A tilting work table is held at its angle by one bolt, which pinches a fixed iron cheek against the tilting body. Please design that bolt.

From the bolt's seat inwards it meets a 1.6 mm washer (16 mm outside, 8.4 bore), the 12 mm cheek with its 8.4 mm slot, then the body's M8 thread, 15 mm deep. The bolt sits 20 mm from the hinge. Cuts and weight try to turn the body with 19 N m; count on friction of 0.15 at one face.

A hand lever with an M6 stud, 8 mm long, screws in square to the bolt's axis. The lever is 7 mm thick and must swing clear of the washer. It only holds the table's own weight during setting; for cutting, the user tightens with a spanner. Expect oil and chips, and frequent use. We build 1,000 tables a year with one bolt each.

One friction face needs 19 / (0.15 x 0.02) = 6.3 kN. I tighten to 15 N m, which gives 15 / (0.2 x 0.008) = 9.4 kN. The thread relief, 6.25 mm across, then carries about 306 MPa, so I choose quenched and tempered 42CrMo4, turned from hexagon bar and nickel-plated.

The shank is 26 mm long. Washer and cheek take 13.6, which leaves 12.4 mm in the body's thread, short of its end.

The head is 14 mm across flats and 13 mm high, taller than a usual M8 head because it also holds the lever. The M6 hole enters one flat 7 mm above the seat, which keeps the lever 3.5 mm off the washer. It is drilled 11 mm deep, and 1.5 mm of steel remains behind the drill's point. The other flats stay free for the spanner.

The part in build123d (millimetres):

```python
"""Clamp bolt."""

from math import cos, dist, radians, sin
from build123d import *

EDGE = 0.5
STUD_D = 6
NOSE_D = 14
NOSE_PITCH = 1
CLAMP_D = 8
CLAMP_L = 26
CLAMP_AF = 14
CLAMP_CORNERS = 16.2
CLAMP_HEAD = 13
LEVER_AT = 7
PITCH = {3: 0.5, 4: 0.7, 5: 0.8, 6: 1, 8: 1.25, NOSE_D: NOSE_PITCH}
LEVER_TAP = (9.5, 11)
CLAMP_RELIEF = 2.5


def polar(r, angle):
    return r * cos(radians(angle)), r * sin(radians(angle))


def radial(r, angle, z):
    """The plane that faces outward at that place on a cylinder about z."""
    return Plane((*polar(r, angle), z), x_dir=polar(1, angle + 90), z_dir=polar(1, angle))


LEVER_SEAT = radial(CLAMP_AF / 2, 90, LEVER_AT)


def profile(*corners):
    """A turned outline from corners (r, z) or (r, z, chamfer)."""
    points = []
    for k, (r, z, *size) in enumerate(corners):
        for other in (corners[k - 1], corners[k + 1]) if size else ():
            share = size[0] / dist((r, z), other[:2])
            points.append((r + (other[0] - r) * share, z + (other[1] - z) * share))
        if not size:
            points.append((r, z))
    return points


def core(d):
    """The radius of a thread's relief."""
    return d / 2 - 0.7 * PITCH[d]


def stud(d, length, relief):
    """Corners of a thread that hangs under z = 0, with its relief."""
    return (0, -length), (d / 2, -length, d / 2 - core(d)), (d / 2, -relief), (core(d), -relief), (core(d), 0)


CLAMP_BOLT = profile(*stud(CLAMP_D, CLAMP_L, CLAMP_RELIEF), (CLAMP_CORNERS / 2, 0, EDGE), (CLAMP_CORNERS / 2, CLAMP_HEAD, 2), (0, CLAMP_HEAD))


def turned(outline, bore=0):
    """The outline revolved about z; a bore goes through and is chamfered at both mouths."""
    low, top = outline[0][1], outline[-1][1]
    if bore:
        outline = outline[1:-1] + [(bore / 2 + 0.4, top), (bore / 2, top - 0.4), (bore / 2, low + 0.4), (bore / 2 + 0.4, low)]
    with BuildPart() as blank:
        with BuildSketch(Plane.XZ):
            Polygon(*outline, align=None)
        revolve(axis=Axis.Z)
    return blank.part


def drilled(d, deep):
    """A blind hole under z = 0, with the drill's point."""
    return turned([(0, -deep - 0.3 * d), (d / 2, -deep), (d / 2, 0), (0, 0)])


def tapped(d, thread, deep):
    return drilled(d - PITCH[d], deep) + turned([(0, -thread), (d / 2, -thread), (d / 2, 0), (0, 0)])


with BuildPart() as bolt:
    add(turned(CLAMP_BOLT))
    with BuildSketch():
        RegularPolygon(CLAMP_AF / 2, 6, major_radius=False)
    extrude(amount=CLAMP_L, both=True, mode=Mode.INTERSECT)
    with Locations(LEVER_SEAT):
        add(tapped(STUD_D, *LEVER_TAP), mode=Mode.SUBTRACT)

result = bolt.part
```
